A servo motor drives a robot joint through one spur stage, and this is the gear on the motor's shaft.

Measure everything from the motor's face. The shaft is 24 mm in diameter and 42 mm long, with a key 8 mm wide that stands 3 mm proud. The driven gear has 96 teeth of module 2 at a pressure angle of 20°. Its axis is 126 mm away and its teeth lie between 24 and 40 mm. The chamber is 70 mm in diameter and 44 mm deep.

Torque is 10 N·m rated and 28 N·m peak, in both directions, at up to 3,700 rpm, in grease. The pinion must not creep along the shaft, and must come off if the motor is changed. 120 a year.

Centre distance and mating gear settle the teeth: 2 x 126 / 2 − 96 = 30. The tip diameter is 64 mm, which leaves 3 mm all round in the chamber.

The teeth are 18 mm wide and overlap the driven gear by 1 mm at each end, so small errors along the shaft cost no contact. At peak the tooth force is 28 / 0.030 = 933 N. With a form factor of 0.36 the root sees 933 / (16 x 2 x 0.36) = 81 N/mm². The teeth are thinned by 0.12 mm for running play.

A 44 mm hub, 18 mm long, stands toward the motor. An M6 set screw in it, opposite the keyway, stops creep; the key carries the torque. Between keyway and tooth root 12 mm of steel remain.

The blank is turned from 42CrMo4 and hobbed. The teeth are hardened against wear, and the bore is ground to run true.

The part in CadQuery (millimetres):

```python
"""Large pinion. z = 0 is the hub's end, which stands 5 mm from the motor's face; z runs away from the motor."""

from math import acos, cos, degrees, pi, radians, sin, tan
import cadquery as cq

KEY_ROOM = 0.3  # over a key
module, teeth, start, end = 2, 30, 18, 36  # the teeth run from start to end
hub, blank, shaft = 44, 64, 24  # diameters
width, height = 8, 3  # DIN 6885: width, height over the shaft
size = 6  # the set screw
edge = 0.5  # lead-in
backlash = 0.12


def polar(radius, angle):
    return radius * cos(radians(angle)), radius * sin(radians(angle))


def flank(module, teeth, thin, addendum=1, dedendum=1.25, points=3):
    """(radius, half angle in degrees) up a 20 degree involute tooth: the root, then the points of the flank."""
    pitch = module * teeth / 2
    base, root, tip = pitch * cos(radians(20)), pitch - dedendum * module, pitch + addendum * module

    def half(r):
        pressure = acos(min(base / r, 1))
        return degrees((pi * module / 2 - thin) / (2 * pitch) + tan(radians(20)) - radians(20) - tan(pressure) + pressure)

    low = max(base, root)
    return [(r, half(r)) for r in (root, *(low + (tip - low) * k / (points - 1) for k in range(points)))]


def toothed(sketch, module, teeth, thin, addendum=1, dedendum=1.25):
    """Draws the outline of a spur gear with a tooth on x."""
    (root, half), *side = flank(module, teeth, thin, addendum, dedendum)
    # the hob's fillet, below the base circle
    rise = side[0][0] - root
    side = [(root + up * rise, half + degrees(out * rise / root)) for up, out in ((0, 0.38), (0.35, 0.11))] + side
    for k in range(teeth):
        left, right = ([polar(r, 360 * k / teeth + way * a) for r, a in side] for way in (-1, 1))
        sketch = sketch.lineTo(*left[0]) if k else sketch.moveTo(*left[0])
        sketch = (
            sketch.threePointArc(left[1], left[2])
            .threePointArc(left[3], left[4])
            .lineTo(*right[4])
            .threePointArc(right[3], right[2])
            .threePointArc(right[1], right[0])
        )
    return sketch.close()


# half section (r, z), with a lead-in on each edge that stands out
wheel = (
    cq.Workplane("XZ")
    .polyline([
        (hub / 2 - edge, 0),
        (hub / 2, edge),
        (hub / 2, start),
        (blank / 2 - edge, start),
        (blank / 2, start + edge),
        (blank / 2, end - edge),
        (blank / 2 - edge, end),
        (shaft / 2 + edge, end),
        (shaft / 2, end - edge),
        (shaft / 2, edge),
        (shaft / 2 + edge, 0),
    ])
    .close()
    .revolve(360, (0, 0), (0, 1))
)

ring = cq.Workplane("XY", origin=(0, 0, start)).circle(module * (teeth + 4) / 2)
gaps = toothed(ring, module, teeth, backlash, 1.1).extrude(end - start)
wheel = wheel.cut(gaps)

# the set screw, in the middle of the hub and opposite the key
screw = cq.Workplane("YZ", origin=(2 - shaft / 2, 0, start / 2)).circle(size / 2).extrude(-22)
wheel = wheel.cut(screw)

keyway = cq.Workplane("XY").box(shaft / 2 + height + KEY_ROOM, width, end, centered=(False, True, False))
wheel = wheel.cut(keyway)

result = wheel
```
